Both ends of a measuring machine's hollow beam are open and need a lid, because a belt drive runs inside one end and a belt's tensioning screw is reached through the other. The beam's end is flat, 255 mm deep and 320 high, with corners of 15 mm radius. M4 threads lie 108 mm to either side of its centre and 110 above and below. Fitters take the lid off with a hand key to retension the belt; otherwise it only keeps out dust and fingers, in a room at 20 °C. 120 a year.

The lid carries no load beyond a hand leaning on it, and it must lie flat and come off easily. It is a plain sheet of DC01, 2 mm thick, laser cut and powder coated. It weighs about 255 × 320 × 2 × 7.85 / 10⁶ = 1.3 kg, which one hand holds while the other turns the screws.

The outline follows the beam exactly, with the same 15 mm corners. No edge stands out to catch a sleeve, and no gap is left at the rim.

Four 4.5 mm holes give the M4 screws 0.25 mm of play all round to line the lid up with the beam. Bent edges would stiffen it, but the beam's end already backs it along the whole rim, so it stays flat and needs no bending.

CAD program (CadQuery, mm):

```python
"""Beam end cover."""

import cadquery as cq

CLEARANCE = {3: 3.4, 4: 4.5, 5: 5.5, 6: 6.6, 8: 9, 10: 11}
MEDIUM, PLATE = 2, 6
BEND_RADIUS = {MEDIUM: 2.5, PLATE: 9}
BEAM_D = 255
BEAM_H = 320

result = (
    cq.Workplane("XY")
    .rect(BEAM_D, BEAM_H)
    .extrude(MEDIUM)
    .edges("|Z")
    .fillet(BEND_RADIUS[PLATE] + PLATE)
    .faces(">Z")
    .workplane(origin=(0, 0, MEDIUM))
    .rarray(2 * 108, 2 * 110, 2, 2)
    .hole(CLEARANCE[4])
)
```
